Two identical arms hang from a cross bar and carry a drone's camera head between them. Design one that fits either side.

Datum: the tilt axis and the arm's inner face. The bar's end bears on that face from 41.5 to 47.5 mm above the axis. It is 16 mm wide, with M2 threads at ±4.5 mm, 44.5 mm up. On the axis sits a 686 bearing (6 × 13 × 5 mm), pushed in from the inner face. Outboard of it goes a ring 23 mm across and up to 4.5 mm thick, a motor on one side and an encoder on the other. A 2 mm stop pin stands 18 mm above the axis. Two 1 mm leads come from under the bar to the outer ring.

A ball-shaped cover of 38.8 mm inner radius, centred 25 mm inboard, closes over the boss; above 15 mm it has a slot 16.8 mm wide. Inside it a collar of 13.1 mm inner radius, which starts 5 mm outboard of the arm's inner face, is glued round the boss; a 4 mm gap in the collar's top passes the leads. The head weighs about 0.15 kg and sees 14 g. 120 a year.

Each arm carries half of 0.15 × 140 = 21 N, so stiffness and true bores matter more than strength. I mill it from 6061 from both sides and anodise it with the bearing's seat masked, as the coat would tighten that fit.

A strap 16 mm wide and 4 mm thick runs up to the bar. At the 6 mm lead hole, 33 mm above the axis, only 10 mm of width is left. A sideways 10.5 N there gives 10.5 × 33 / 26.7 = 13 MPa.

Round the axis the strap blends into a 26 mm boss, 10.5 mm thick. The bearing's seat is 5 mm deep from the inner face and 0.01 mm tight. A 0.8 mm lip with an 11 mm hole stops the outer ring and stays clear of the inner one. Beyond it a 23 mm pocket, 4.7 mm deep, takes the motor or the encoder.

The cover's collar leaves the boss 13.1 mm of radius, and it uses 13: the 0.1 mm between them is for the glue, so the boss can't grow. A 4 mm notch in its upper rim lets the leads into the pocket.

The model, in CadQuery:

```python
"""Fork arm."""

from math import sqrt
import cadquery as cq

LEAD_IN = 0.3

BEARINGS = {"686": (6, 13, 5, 8.2)}  # bore, outside, width, inner ring
ARM_STRAP = 4
ARM_THICK = 10.5
ARM_BOSS = 26
ARM_WIDTH = 16
ARM_LIP = 0.8
TILT_STATOR = (14, 23, 4.5)
STOP_PIN_Z, STOP_PIN_HOLE = 18, 2.1
FORK_Z = 41.5
FORK_THICK = 6
FORK_SCREWS = (4.5, -4.5)
FORK_TOP = FORK_Z + FORK_THICK
SEAT_GRIP = 0.01
ARM_WIRE_HOLE, ARM_WIRE_D, ARM_NOTCH = (0, 33), 6, 4


def arm_outline(blend=5.5):
    """A strap that blends into the round boss."""
    r, half = ARM_BOSS / 2, ARM_WIDTH / 2
    neck = sqrt((r + blend) ** 2 - (half + blend) ** 2)
    x, y = (half + blend) * r / (r + blend), neck * r / (r + blend)
    return (
        cq.Workplane("XY")
        .moveTo(half, FORK_TOP)
        .lineTo(-half, FORK_TOP)
        .lineTo(-half, neck)
        .tangentArcPoint((-x, y), relative=False)
        .threePointArc((0, -r), (x, y))
        .tangentArcPoint((half, neck), relative=False)
        .close()
    )


def arm_bore():
    """The bearing seat, its lip and the stator seat, with a lead-in chamfer at each end."""
    _, outside, width, _ = BEARINGS["686"]
    seat, lip, stator = (outside - SEAT_GRIP) / 2, (outside - 2) / 2, TILT_STATOR[1] / 2
    return (
        cq.Workplane("XZ")
        .polyline([
            (0, 0),
            (seat + LEAD_IN, 0),
            (seat, LEAD_IN),
            (seat, width),
            (lip, width),
            (lip, width + ARM_LIP),
            (stator, width + ARM_LIP),
            (stator, ARM_THICK - LEAD_IN),
            (stator + LEAD_IN, ARM_THICK),
            (0, ARM_THICK),
        ])
        .close()
        .revolve(360, (0, 0, 0), (0, 1, 0))
    )


def make_fork_arm():
    """z = 0 is its inner face; y points up to the fork bar."""
    width = BEARINGS["686"][2]
    notch_z = width + ARM_LIP
    boss = cq.Workplane("XY").circle(ARM_BOSS / 2).extrude(ARM_THICK)
    arm = arm_outline().extrude(ARM_STRAP).union(boss).cut(arm_bore())

    screws = [(x, FORK_Z + FORK_THICK / 2) for x in FORK_SCREWS]
    for d, points in [(2.4, screws), (STOP_PIN_HOLE, [(0, STOP_PIN_Z)]), (ARM_WIRE_D, [ARM_WIRE_HOLE])]:
        arm = arm.cut(cq.Workplane("XY").pushPoints(points).circle(d / 2).extrude(ARM_STRAP))

    notch = (
        cq.Workplane("XY", origin=(0, 0, notch_z))
        .box(ARM_NOTCH, ARM_BOSS, ARM_THICK - notch_z, centered=(True, False, False))
    )
    return arm.cut(notch)


result = make_fork_arm()
```
